- Job: holds the rear end of a camera head's roll motor between two upright tubes.
- Datum: the motor's axis (horizontal) and the flat rear face of its end cap.
- Tubes: 18 mm outside, upright, centres 58 mm either side of the axis, in the plane of the rear face. They slide in from above at assembly.
- Motor: 90 mm across up to the rear face. Behind the face stand a hub, 56 mm across and 4 mm high, and a turning 35 mm shaft.
- Two M3 screw positions in the face, level with the axis, 41.5 mm either side of it.
- A swinging arm passes 13 mm behind the face. It is 40 mm wide, hangs down from the shaft and swings up to 33° to each side.
- Load: up to 400 N between motor and tubes, along the tubes.
- Outdoors, with dew. 10 a year.

The bar has to grip two tubes and reach the motor's face within 13 mm, so I mill it from one block of 6061. It ends 12 mm behind the face, 1 mm short of the swinging arm. The heads of the M3 and M4 screws stand 3 and 4 mm further out, but to the sides of the arm: at full swing it still passes 12 mm from the nearest head.

Two feet stand on the face at the M3 screws. Between them the bar is raised 5 mm, which clears the hub by 1 mm, and a 37 mm bore lets the shaft turn.

Each end is a 15 mm deep eye, reamed to 18.03 mm and slit on its outer side. Its inner face stands 46 mm from the axis, 1 mm clear of the motor, and leaves 3 mm of wall at the tube. One M4 screw closes each eye. At 2.5 kN of screw force and a friction of 0.15, the two halves hold about 2 × 2,500 × 0.15 = 750 N, against a share of 200 N. The upper edges of the eyes are chamfered to lead the tubes in.

The part in CadQuery (millimetres):

```python
"""Cross bar. Z is the motor's axis and points to the rear, z = 0 is the motor's rear face, and -X is up."""

import cadquery as cq

CLEAR = {2.5: 2.9, 3: 3.4, 4: 4.5, 5: 5.5}  # ISO 273 clearance holes
CAP_PCR = 41.5
TUBE_D = 18
TUBE_Y = 58
SADDLE = 12
BAR_H, BAR_HALF, BAR_EYE, BAR_PINCH, BAR_SLIT, BAR_BORE, BAR_EYE_D = 15, 78, 46, 72.5, 1.5, 37, TUBE_D + 0.03


def both_ends(y):
    return [(0, -y), (0, y)]


def blocks(y0, y1, z0, z1):
    """A block as wide as the bar at each end, between two distances from the centre."""
    return (
        cq.Workplane("XY", origin=(0, 0, z0))
        .pushPoints(both_ends((y0 + y1) / 2))
        .rect(BAR_H, y1 - y0)
        .extrude(z1 - z0)
    )


bar = (
    cq.Workplane("XY", origin=(0, 0, 5))
    .circle(BAR_BORE / 2 + 4.5)
    .extrude(SADDLE - 5)
    .union(cq.Workplane("XY", origin=(0, 0, 5)).rect(BAR_H, 2 * BAR_HALF).extrude(SADDLE - 5))
)
# the inside corners are rounded for the mill
bar = (
    bar.edges("|Z")
    .edges(cq.selectors.BoxSelector((-BAR_H, -31, 0), (BAR_H, 31, SADDLE)))
    .fillet(5.5)
)

bar = (
    bar.union(blocks(31, BAR_EYE, 0, SADDLE))
    .union(blocks(BAR_EYE, BAR_HALF, -SADDLE, SADDLE))
    .cut(blocks(TUBE_Y, BAR_HALF, -BAR_SLIT / 2, BAR_SLIT / 2))
)

bar = (
    bar.copyWorkplane(cq.Workplane("XY", origin=(0, 0, SADDLE)))
    .pushPoints(both_ends(CAP_PCR))
    .hole(CLEAR[3])
    .pushPoints(both_ends(BAR_PINCH))
    .hole(CLEAR[4], SADDLE)
    .pushPoints(both_ends(BAR_PINCH))
    .hole(4)
    .pushPoints([(0, 0)])
    .hole(BAR_BORE)
)

result = (
    bar.copyWorkplane(cq.Workplane("ZY", origin=(-BAR_H / 2, 0, 0)))
    .pushPoints(both_ends(TUBE_Y))
    .cskHole(BAR_EYE_D, BAR_EYE_D + 2, 90)
)
```
